Needed: 24 links a year for the wrist of an outdoor robot arm, two to each robot. Each passes the push and pull of a cylinder-driven pin to a lug pin on the hand. From the driven pin's axis, the lug pin lies 111 mm away. The driven pin is 20 mm thick and turns in a pressed-in bush, 23 mm outside and 10 mm long; the lug pin's end is 16 mm thick and 8 mm long, and turns with the link. With the hand tilted fully up, the pair carries 19 kN, so each link sees 9.6 kN, in both directions as the hand works. Nothing stands in the link's way.

With a clear path between the pins, a straight bar with round ends is enough. Its thickness follows the lug pin's 8 mm end, so a cap screwed onto the pin closes against both.

The weakest section is beside the bush. A width of 34 mm leaves (34 − 23) × 8 = 88 mm², and 9.6 kN makes 109 MPa. That load reverses with every stroke, which is about the limit of common aluminium in fatigue but light for steel. I use 450 HB wear plate, whose hard surface also takes knocks on the outside of the arm.

The bush stands 2 mm proud of the plate. As a thin wrapped sleeve it carries load only where the plate backs it: 9.6 kN / (20 × 8 mm) = 60 MPa, still fine for a PTFE lining.

The bar is laser cut, both holes are reamed, and the link is coated with zinc flake.

The part in OpenSCAD (millimetres):

```openscad
// Coupler. The origin is on the lug pin's axis, and the driven pin's axis is parallel to it, 111 mm away toward +x.

$fn = 96;

JIB_LENGTH = 455;
JIB_RISE = 25;
HAND_RISE = 3;
WRAPPED_SEAT = 23;  // wrapped and PTFE-lined to ISO 3547, so they need no grease
KNEE = [JIB_LENGTH + 18, 82];
HAND_LUG = [60, 0];
LINK_T = 8;
LINK_SEAT = 16;
LINK_W = 34;
eps = 0.01;

function polar(r, angle) = [r * cos(angle), r * sin(angle)];

function swung(point, angle) = polar(norm(point), atan2(point[1], point[0]) + angle);

function hand_lug(pitch) = [JIB_LENGTH, 0] + swung(HAND_LUG, HAND_RISE - JIB_RISE + pitch);

length = norm(KNEE - hand_lug(0));

module hole(d, x) {
    translate([x, 0, -eps])
        cylinder(d = d, h = LINK_T + 2 * eps);
}

module link() {
    difference() {
        hull()
            for (x = [0, length])
                translate([x, 0, 0])
                    cylinder(d = LINK_W, h = LINK_T);
        hole(LINK_SEAT, 0);
        hole(WRAPPED_SEAT, length);
    }
}

link();
```
